A beginner's toy quadcopter needs 400,000 anticlockwise propellers a year, each lifting 0.27 N at about 26,000 rpm from a motor rated at 1.2 mN m, and each sure to hit walls. A plain steel shaft, 1 mm across, stands 3.9 mm above the flat top of the motor's housing, which is 10.2 mm across; the propeller must hold on it without slipping and mustn't rub on the housing. The next rotor's axis is 80 mm away in flight but only 14.6 mm away when the aircraft is folded, at the same height, and the body rises into the blades' path 35 mm from the axis.

Polypropylene survives being bent against a wall, and injection moulding gives the twisted blade in one shot. For a given lift, torque grows with diameter; I estimate that 56 mm uses the full 1.2 mN m, so I stop there. Two blades rather than three can be turned to lie past the next hub when folded.

The chord is greatest, 8.4 mm, at a radius of 16, and the pitch falls from 28° at the root to 9° at the tip. The blade is 0.75 mm thick at its widest, and its upper face comes down to a trailing edge of 0.22. At full speed each blade of about 0.11 g pulls outward with some 12 N, only about 3 MPa at its root.

The bore is 0.96 mm, held between 0.92 and 0.98, so even the widest grips the shaft. It is blind and 3.4 mm deep: the shaft's tip stops the hub 0.5 mm above the housing.

CAD program (CadQuery, mm):

```python
"""Propeller CCW.

The origin is on the shaft's axis, in the plane of the blades, 2.3 mm above the housing's flat top; z points up.
MOTOR_Z and PROP_Z are heights in the aircraft, where that flat top is at 29.1.
"""

import math
import cadquery as cq

MOTOR_L = 16
MOTOR_Z = 11.5
SHAFT_L = 5
NOSE_L = 0.5
SHAFT_TIP = MOTOR_L + NOSE_L + SHAFT_L
PROP_Z, HUB_R, HUB_BELOW, DOME_Z = 31.4, 2.25, 1.8, 1.6
PROP_BORE_D = 0.96  # press fit on the 1 mm shaft, whose tip stops the hub clear of the motor's housing
CAMBER, NOSE_SHARE, TAPER_L, TRAILING_T = 0.04, 0.25, 1.5, 0.22
BLADE = ((1.2, 3.2, 28, 1.2), (4, 4.9, 26, 1.05), (8, 6.9, 21, 0.9), (12, 8.1, 17, 0.8), (16, 8.4, 14, 0.75), (20, 7.8, 12, 0.75), (23.5, 6.5, 10, 0.7), (26, 4.7, 9, 0.7), (27.4, 2.8, 9, 0.65), (28, 1.1, 9, 0.5))


def steps(first, last, count):
    return [first + (last - first) * k / count for k in range(count + 1)]


def on_blade(radius, chord, pitch, thick, share, face):
    """A point of a blade's section, so far along its chord, from its lower face (-1) to its upper (1).

    The nose is elliptic, and is the high edge, toward +y. The hollow lower face runs on to the trailing edge, and the upper one comes down to meet it.
    """
    nose, tail = max(0, 1 - share / NOSE_SHARE), max(0, 1 - (1 - share) * max(chord / TAPER_L, 2))
    lost = (thick - TRAILING_T) * tail ** 1.5
    up = face * (thick * math.sqrt(1 - nose ** 2) - lost) / 2 - lost / 2
    y, z = chord * (0.5 - share), CAMBER * chord * (4 * share * (1 - share) - 0.5) + up
    c, s = math.cos(math.radians(pitch)), math.sin(math.radians(pitch))
    return cq.Vector(radius, y * c - z * s, y * s + z * c)


def aerofoil(*row):
    points = [on_blade(*row, (1 - math.cos(t)) / 2, math.copysign(1, t)) for t in steps(-0.85 * math.pi, 0.85 * math.pi, 22)]
    points = [on_blade(*row, 1, -1), *points, on_blade(*row, 1, 1)]
    return cq.Wire.assembleEdges([
        cq.Edge.makeSpline(points, parameters=list(range(len(points)))),
        cq.Edge.makeLine(points[-1], points[0]),
    ])


blade = cq.Workplane(obj=cq.Solid.makeLoft([aerofoil(*row) for row in BLADE]))

bore, seat = PROP_BORE_D / 2, MOTOR_Z + SHAFT_TIP - PROP_Z
hub = (
    cq.Workplane("YZ")
    .polyline([(0, seat), (bore, seat), (bore, 0.3 - HUB_BELOW), (bore + 0.2, -HUB_BELOW), (HUB_R - 0.2, -HUB_BELOW), (HUB_R, -1.3), (HUB_R, DOME_Z)])
    .threePointArc((HUB_R * math.sqrt(0.5), DOME_Z + HUB_R * math.sqrt(0.5)), (0, DOME_Z + HUB_R))
    .close()
    .revolve(360, (0, 0, 0), (0, 1, 0))
)

result = hub.union(blade).union(blade.rotate((0, 0, 0), (0, 0, 1), 180))
```
